Design the cover under the lower bearing of a vertical ball screw, which lifts the head of a laser cutter. Sparks fly up from the cut and must not reach the bearing.

Datum: the screw's axis at the flat underside of the aluminium body.
- A 26 H7 bore opens downward there, with a sharp edge.
- The bearing's outer ring, 26 mm in diameter, starts 4.3 mm up the bore. It must stay free to slide a little, so nothing may clamp it.
- The screw's end stops 1.3 mm above the underside. Its circlip lies between 3.3 and 4.3 mm and sweeps a diameter of 16.6 mm, at up to 3000 rpm.
- Two M4 threads, 9 mm deep, sit 17.5 mm left and right of the axis.
- The underside ends 23 mm in front of the axis. The sheet being cut lies at least 89 mm below.

The cover carries no bearing load. Quantity: 300 a year.

This cover must keep sparks out without touching the turning screw or clamping the bearing. I make it a closed cup, turned from 6061 bar in one chucking and parted off, then drilled in a jig and anodised black. Sparks could melt a plastic one.

The 3 mm flange has no centre hole. At 44 mm diameter it laps the bore by 9 mm all round and still ends 1 mm inside the body's front edge. Two 4.5 mm holes, 35 mm apart, take the M4 screws.

A 25.9 mm spigot centres the cap with 0.05 mm of play all round. It is 4 mm high, which leaves 0.3 mm below the outer ring, so the ring can still move. Its 0.5 mm chamfer helps it into the sharp-edged bore.

Inside the spigot is a recess of 20 mm diameter, 4 mm deep. The circlip turns in it with (20 - 16.6) / 2 = 1.7 mm to spare, and the screw's end stays 1.3 mm above the floor.

The part in CadQuery (millimetres):

```python
"""Bearing cap."""

import cadquery as cq

Z_BEARING = 26
BEARING_CAP, BEARING_CAP_HOLES, BEARING_LAND = (44, 3, 4), [(-17.5, 0), (17.5, 0)], 20  # flange, its thickness, spigot; bore of the spigot
CLEAR = {3: 3.2, 4: 4.5, 5: 5.5, 6: 6.6, 8: 9, 10: 11}

flange, thick, spigot = BEARING_CAP
result = (
    cq.Workplane("XY")
    .circle(flange / 2)
    .extrude(-thick)
    .faces(">Z")
    .workplane()
    .circle((Z_BEARING - 0.1) / 2)
    .extrude(spigot)
    .faces(">Z")
    .edges()
    .chamfer(0.5)
    .faces(">Z")
    .workplane()
    .hole(BEARING_LAND, spigot)
    .faces("<Z")
    .workplane()
    .pushPoints(BEARING_CAP_HOLES)
    .hole(CLEAR[4], thick)
)
```
